Two forks hang by their upper hooks from this bar, to ISO 2328 class 2A, and can be set 280, 400 or 520 mm apart between centres. The hooks are 70 mm wide and reach 45 mm back from the fork's rear face, with noses 12 mm deep, and a sprung pin of 15 mm locks each fork at its centre; behind the bar is a carriage 381 mm wide, whose front plate stands 50 mm behind the fork's face and rises above the bar. Each fork pulls its hook forward with up to 8.6 kN, neither may slide off the end, a conduit runs 242 mm below the bar's top, a sensor post at the left end of the lower carrier bar, seen from the fork tips, stands in the way of the forks' lower hooks, and the need is 40 bars a year.

The standard fixes the upper edge: a lip 16 mm thick and 13 mm high with a 20 degree flank. A flat bar 50 mm deep fills the space to the front plate and leaves 5 mm behind the hook. With 130 mm of height it stays well above the conduit.

At 520 mm the forks hang 70 mm outside the carriage, and 80 mm outside its flat front, where the seam ends. There the pull bends the bar with 8,600 x 80 / 48,750 = 14 MPa. At the lip's root, 54 mm of hook bears beside the pin's notch, which gives about 15 MPa. S355 carries this easily and welds to the carriage. But a square edge would leave no room for the seam behind the lip: the hook's nose passes 1 mm above the ledge and 5 mm before the front plate, and a fillet with legs of 8.5 mm, usual on this 12 mm plate, would stand 8.5 - 5 - 1 = 2.5 mm into its way. So the rear upper edge is milled to a bevel of 8 mm at 45 degrees, and the seam in it is ground flush with the ledge. Even with 2 mm unfused at its root, this seam has the fillet's throat of 6 mm. The bevel is 360 mm long, since the carriage's front corners are rounded by 10 mm and give the seam no backing further out.

The bar is sawn to 640 mm, 10 mm longer at each end than the outer forks. The lip is milled, then cut by six notches 16 wide, one for each setting on each side. Near both ends an M10 thread takes a screw whose head blocks the hook; with the right one unscrewed, both forks slide off at that end, the left fork last, since the sensor post bars the other end.

The model, in CadQuery:

```python
"""Upper carrier bar.

The bar runs along z, with y up and x to the rear; the origin is the middle of the lip's upper front edge.
"""

import math
import cadquery as cq

SIDES = (1, -1)  # right, left
EDGE_BREAK = 0.4
CARRIER_L, CARRIER_D, CARRIER_BAR_H = 640, 50, 130
LIP_W = 16
LIP_H = 13
LIP_ANGLE = 20
FORK_X = 260
NOTCH_W, NOTCH_PITCH, FORK_STOP_X, FORK_STOP_Y = 16, 60, 308, -14  # FORK_STOP_Y is from the bar's rear face
NOTCH_X = [FORK_X - k * NOTCH_PITCH for k in range(3)]
SEAM_BEVEL, SEAM_L = 8, 360  # for the seam behind the lip, as long as the carriage's front is flat

# Fork stop screw, M10 x 20: its head stands in the upper hook's way, and keeps the fork on the carrier
SCREW_M, SCREW_L, PITCH, CORE = 10, 20, 1.5, 8.5
THREAD_DEPTH = math.ceil(SCREW_L + 1.5 * PITCH)
DRILL_DEPTH = THREAD_DEPTH + 3 * PITCH
DRILL_POINT = CORE / 2 / math.tan(math.radians(59))

# A bar with an ISO 2328 lip on its upper edge. The origin is the lip's square corner.
root = LIP_W + LIP_H * math.tan(math.radians(LIP_ANGLE))
bar = (
    cq.Workplane("XY")
    .polyline([
        (0, 0), (0, -CARRIER_BAR_H), (CARRIER_D, -CARRIER_BAR_H),
        (CARRIER_D, -LIP_H), (root, -LIP_H), (LIP_W, 0),
    ])
    .close()
    .extrude(CARRIER_L / 2, both=True)
    .faces("<Z or >Z").edges().chamfer(EDGE_BREAK)
)

notches = (
    cq.Workplane("XY")
    .pushPoints([(0, -LIP_H, s * x) for s in SIDES for x in NOTCH_X])
    .box(CARRIER_D, LIP_H, NOTCH_W, centered=(False, False, True))
)
bar = bar.cut(notches)

# its seam is ground flush with the ledge, so that the hooks pass
seam = (
    cq.Workplane("XY")
    .polyline([(CARRIER_D, -LIP_H), (CARRIER_D - SEAM_BEVEL, -LIP_H), (CARRIER_D, -LIP_H - SEAM_BEVEL)])
    .close()
    .extrude(SEAM_L / 2, both=True)
)
bar = bar.cut(seam)

# Blind tapped hole that ends in the drill's point
fork_stop_hole = (
    cq.Workplane("XY", origin=(CARRIER_D + FORK_STOP_Y, -LIP_H, 0))
    .polyline([
        (0, 0), (SCREW_M / 2, 0), (SCREW_M / 2, -THREAD_DEPTH), (CORE / 2, -THREAD_DEPTH),
        (CORE / 2, -DRILL_DEPTH), (0, -DRILL_DEPTH - DRILL_POINT),
    ])
    .close()
    .revolve(360, (0, 0, 0), (0, 1, 0))
)
for s in SIDES:
    bar = bar.cut(fork_stop_hole.translate((0, 0, s * FORK_STOP_X)))

result = bar
```
